The battery of a small outdoor robot has to drop out through the hull floor together with the lid that closes it. The floor is 2 mm sheet, 26 mm above the ground, with an opening of 140 x 82 mm and M4 nuts at ±60 and ±49 mm from its centre. The pack measures 114 x 70 x 58 mm, weighs 0.9 kg and has its socket on a long side, 46 mm up; 3 mm foam pads, to be squeezed by a third, surround it, and a clamp bar over its top is screwed down 63 mm either side of the centre, 60 mm above the floor's underside. Splashes and grit come from below. We need 25 a year.

Lid and cradle are one piece, so four screws release the pack. The plate is 154 x 108 x 3 mm and hangs only 3 mm below the floor, plus the screw heads.

A 7 mm rim stands in the opening with 0.5 mm of play; it centres the hatch and stiffens the plate. Round it runs a groove 4.6 mm wide and 1.4 mm deep for a foam gasket 4 x 2 mm, which is squeezed by 0.6 mm when the plate meets the floor.

The cradle leaves 2 mm round the pack, the thickness of the squeezed pads. It is 16 mm high: enough to locate the pack, and well below the socket. Two posts rise to 60 mm for the clamp bar's thread-forming screws, and stay inside the opening.

Sintered PA12 gives groove, rim and posts without tooling, and insulates the pack from the hull.

The part in CadQuery (millimetres):

```python
"""Battery hatch. Cradle and floor hatch in one: the pack drops out with it."""

import cadquery as cq

SIDES = (1, -1)
WALL = 2.5
SEAM = 0.5
CLEAR = {2.2: 2.5, 2.5: 2.8, 2.9: 3.3, 3: 3.4, 4: 4.5, 5: 5.5, 6: 6.6}  # clearance holes
PILOT, PILOT_DEEP = {2.2: 1.7, 2.9: 2.3}, 12  # for thread-forming screws in PA12
GASKET = (4, 2)
GASKET_GROOVE = (4.6, 1.4)
HATCH_OPENING = (140, 82)
HATCH_SCREWS = (120, 98)
BATTERY = (114, 70, 58)
BATTERY_PLAY = 2
CRADLE_H = 16
HATCH_T = 3
HATCH_RIM = 7
LAP_T = 1.5


def prism(size, start, end, radius=0, more=0):
    """A centred block from start to end in z, each side moved outward by more."""
    block = (
        cq.Workplane("XY", origin=(0, 0, start))
        .rect(size[0] + 2 * more, size[1] + 2 * more)
        .extrude(end - start)
    )
    return block.edges("|Z").fillet(radius) if radius else block


CLAMP_SCREWS = [(s * (BATTERY[0] / 2 + 6), 0) for s in SIDES]
CLAMP_Z = BATTERY[2] + BATTERY_PLAY


def gasket_ring(opening, wide, start, end):
    """A band of this width round an opening in the floor."""
    middle = 1 + GASKET[0]
    outer, inner = (middle + wide) / 2, (middle - wide) / 2
    return prism(opening, start, end, 4 + outer, outer).cut(prism(opening, start, end, 4 + inner, inner))


def hatch_plate(opening, screws):
    """With a groove for its gasket, and a rim that stiffens it and stands in the opening."""
    rim = prism(opening, 0, HATCH_RIM, 4, -SEAM).cut(prism(opening, 0, HATCH_RIM, 2.5, -SEAM - LAP_T))
    return (
        prism((opening[0] + 14, screws[1] + 10), -HATCH_T, 0, 6)
        .union(rim)
        .cut(gasket_ring(opening, GASKET_GROOVE[0], -GASKET_GROOVE[1], 0))
        .faces("<Z")
        .workplane(origin=(0, 0, 0))
        .rect(*screws, forConstruction=True)
        .vertices()
        .hole(CLEAR[4])
    )


room = (BATTERY[0] + 2 * BATTERY_PLAY, BATTERY[1] + 2 * BATTERY_PLAY)
clamp_posts = cq.Workplane("XY").slot2D(CLAMP_SCREWS[0][0] - CLAMP_SCREWS[1][0] + 10, 10).extrude(CLAMP_Z)

hatch = (
    hatch_plate(HATCH_OPENING, HATCH_SCREWS)
    .union(prism(room, 0, CRADLE_H, 3, WALL))
    .union(clamp_posts)
    .cut(prism(room, 0, CLAMP_Z))
    .faces(">Z")
    .workplane(origin=(0, 0, CLAMP_Z))
    .pushPoints(CLAMP_SCREWS)
    .hole(PILOT[2.9], PILOT_DEEP)
)

result = hatch
```
